Letters and papers in a desk cabinet lie on two small shelves, so 600 are made a year. Each spans between two upright partitions whose facing sides are 491 mm apart, and which have housings 3 mm deep and 9.2 mm wide. From the posts' centre line, the housings stop 148.5 mm ahead, and the cabinet's back panel lies 6.5 mm behind. A shelf may be loaded with 75 N of paper. It should be easy to get the fingers round a thin stack.

For thin papers in a low space, the front edge matters most. I hollow it by 20 mm over the middle, with 150 mm radii leading in and out, so that a stack stands proud there and can be gripped. The shelf is 154.5 mm deep at its ends and 134.5 mm in the middle.

Solid teak shows the same wood on the curved edge as on the face, which veneered board wouldn't. At 9 mm it fits the housings with 0.2 mm to spare. Under 75 N spread over 491 mm it sags about 1.3 mm, taking 11 GPa and the narrow middle depth.

The length is 496 mm, which puts 2.5 mm into each housing and leaves 0.5 mm of play at each end. The front edge is rounded by 4 mm above and below, so its ends also suit the housings' round stops. The outline is routed, and the rounding is cut from both faces; then the shelf is lacquered.

The part in CadQuery (millimetres):

```python
"""Inner shelf."""

import cadquery as cq

THIN = 9
BACK_Y = 6.5
DIVIDER_X = 250
NOSE = 4
TRAY_Y, HOLLOW, HOLLOW_X, HOLLOW_R = -148, 20, (210, 150), 150   # inner shelves
HOUSING = 3
END_PLAY = 0.5

end = DIVIDER_X - THIN / 2 + HOUSING - END_PLAY
half = [(HOLLOW_X[1], TRAY_Y + HOLLOW), (HOLLOW_X[0], TRAY_Y), (end, TRAY_Y), (end, BACK_Y)]
outline = half + [(-x, y) for x, y in half[::-1]]

tray = (
    cq.Workplane("XY", origin=(0, 0, -THIN / 2))
    .polyline(outline)
    .close()
    .extrude(THIN)
    .edges("|Z and (not (<X or >X))")
    .fillet(HOLLOW_R)
)

# front edges, top and bottom
front = cq.selectors.BoxSelector((-end, TRAY_Y - 1, -THIN), (end, TRAY_Y + HOLLOW + 1, THIN))
tray = tray.faces("|Z").edges(front).fillet(NOSE)

result = tray
```
